Where the two half-shells of a robot's drum overlap, something must hold both of them and the deck's edge together. There is one such seam on each side, so 2,000 pieces a year, and one piece should serve both sides.

Take the deck's underside and the inner face of the wall, of 197.8 mm radius, as datums. Depths in from the wall count from its face at the seam, square to the leg. Two M3 screws, one above the other, come through both shells (2.4 mm together) at 14 and 44 mm below the deck. They reach 5.5 mm from the outer face. One M3 screw comes down through the deck, 8.1 mm in from the wall and 11 mm behind the seam.

At the left seam the deck also has users' holes 10 mm to either side, 14.8 mm in from the wall. Their M3 nuts, 5.5 across flats, need room underneath. Posts elsewhere carry the payload. The air is dry.

Nobody can hold a nut inside a closed drum, so the bracket carries the threads itself. It is 3 mm DC01, laser-cut, bent once, tapped M3 and zinc plated. Three millimetres is one thread diameter, and the wall screws, with 3.1 mm left after the shells, just fill it.

The leg is 12 wide and 49 long, with holes 14 and 44 below the deck. Being flat, it touches the curved wall with its edges, and its middle stands 0.1 mm in.

The deck's screw stands behind the seam on both sides of the robot, which would call for a left and a right bracket. Instead the foot widens to a 32 mm head with a thread 11 mm to each side. One is used, the other stays empty, and one piece serves both seams.

The foot is only 11.5 deep. That leaves 3.5 mm from the thread's centre to the edge, and just under half a millimetre to the flats of the users' nuts.

CAD program (CadQuery, mm):

```python
"""Seam bracket, drawn upside down: z = 0 is the deck's underside and z runs down from it. x = 0 is the leg's outer face, and -x points into the drum."""

import cadquery as cq

TAB_T = 3
TAB_BEND = 2
DECK_T = 3
DECK_TOP = 192
DECK_Z = DECK_TOP - DECK_T
SEAM_Z = (175, 145)
TAB_W = 12
TAB_IN = 8
SEAM_OFFSET, SEAM_HEAD, SEAM_L = 11, 32, 49  # the deck's side screws stand behind the seam
SEAM_FOOT = 11.5  # the head leaves room for nuts under the deck's two holes beside it

BOTH = (1, -1)  # to either side of the leg's middle

bend = TAB_T + TAB_BEND  # outer radius of the bend

bracket = (
    cq.Workplane("XZ")
    .moveTo(-SEAM_FOOT, 0)
    .lineTo(-bend, 0)
    .tangentArcPoint((0, bend), relative=False)
    .lineTo(0, SEAM_L)
    .lineTo(-TAB_T, SEAM_L)
    .lineTo(-TAB_T, bend)
    .tangentArcPoint((-bend, TAB_T), relative=False)
    .lineTo(-SEAM_FOOT, TAB_T)
    .close()
    .extrude(TAB_W / 2, both=True)
)

head = cq.Workplane("XY", origin=(-SEAM_FOOT, 0, 0)).box(
    SEAM_FOOT - TAB_T - TAB_BEND, SEAM_HEAD, TAB_T, centered=(False, True, False)
)

result = (
    bracket.union(head)
    .copyWorkplane(cq.Workplane("XY", origin=(0, 0, TAB_T)))
    .pushPoints([(-TAB_IN, s * SEAM_OFFSET) for s in BOTH])
    .hole(3, TAB_T)
    .copyWorkplane(cq.Workplane("YZ"))
    .pushPoints([(0, DECK_Z - z) for z in SEAM_Z])
    .hole(3, TAB_T)
)
```
